- Guides one edge of steel strip as it enters a stamping die, and keeps it from jumping up.
- Datum: shelf surface, on the strip's centre line.
- Strip: 390 mm wide and 0.8 mm thick, with 1 mm of side play each way. Its underside moves between 0 and 12 mm above the shelf at every stroke.
- Shelf: 165 mm long, 12 mm thick, edge at y = 215 mm.
- A heavy plate comes down 0.5 mm beyond the shelf's inner end; nothing may stand in its way.
- One piece must serve either side of the strip.
- The strip rubs at 40 feeds a minute, and new ends are threaded by hand.
- 20 a year.

Sheet edges rub along this rail, so it is O1, milled, hardened to 54 HRC and ground to height.

The bar is 160 x 26 x 28 mm. Flush with the shelf's edge, its inner face is 189 mm from the centre line. A recess 7 mm deep puts the guiding wall at 196 mm, which leaves the 1 mm of play and a lip reaching 6 mm over the strip. The lip's underside is at 14 mm; the raised strip's top is at 12.8 mm, so it moves freely but cannot jump out.

Over the last 12 mm at each end the lip rises to 17 mm to take a new strip end. Because both ends flare alike, the rail also fits the other side when turned round. Its length is 5 mm less than the shelf's, so the descending plate passes 3 mm away.

Three M8 screws hold it, set 2 mm off the middle toward the solid side.

The part in CadQuery (millimetres):

```python
"""Entry rail, for the shelf's edge at y = 215.

The origin is on the shelf's surface at the middle of the bar, 202 mm from the strip's centre line, which lies toward -y.
"""

import cadquery as cq

STRIP_W = 390
STRIP_PLAY = 2
LIFT = 12
EDGE = 1
CLEAR = {4: 4.8, 6: 7, 8: 9, 10: 11, 12: 13.5}
ENTRY_W = 430
ENTRY_L = 165
RAIL_W, RAIL_H, RAIL_ROOM, RAIL_FLARE, RAIL_SINK = 26, 28, 2, (12, 3), (15, 4)  # room under the lip, and its flare
RAIL_L = ENTRY_L - 5  # the heavy plate comes down past the rail's end
RAIL_DEPTH = (STRIP_W + STRIP_PLAY - ENTRY_W) / 2 + RAIL_W
RAIL_SCREWS = [(x, 2) for x in (-68, 0, 68)]
RAIL_LIP_Z = LIFT + RAIL_ROOM
RAIL_FLANK = sorted((side * (RAIL_L / 2 - x), RAIL_LIP_Z + z) for side in (-1, 1) for x, z in ((RAIL_FLARE[0], 0), (0, RAIL_FLARE[1])))


def slab(length, width, thickness):
    return (
        cq.Workplane("XY")
        .box(length, width, thickness, centered=(True, True, False))
        .faces("|Z")
        .edges()
        .chamfer(EDGE)
    )


# under the flared lip the strip rises and falls at every stroke
strip_room = (
    cq.Workplane("XZ", origin=(0, -RAIL_W / 2, 0))
    .polyline([(-RAIL_L / 2, 0), (RAIL_L / 2, 0), *RAIL_FLANK[::-1]])
    .close()
    .extrude(-RAIL_DEPTH)
)

rail = (
    slab(RAIL_L, RAIL_W, RAIL_H)
    .cut(strip_room)
    .faces(">Z")
    .workplane(origin=(0, 0, RAIL_H))
    .pushPoints(RAIL_SCREWS)
    .cboreHole(CLEAR[8], *RAIL_SINK)
)

result = rail
```
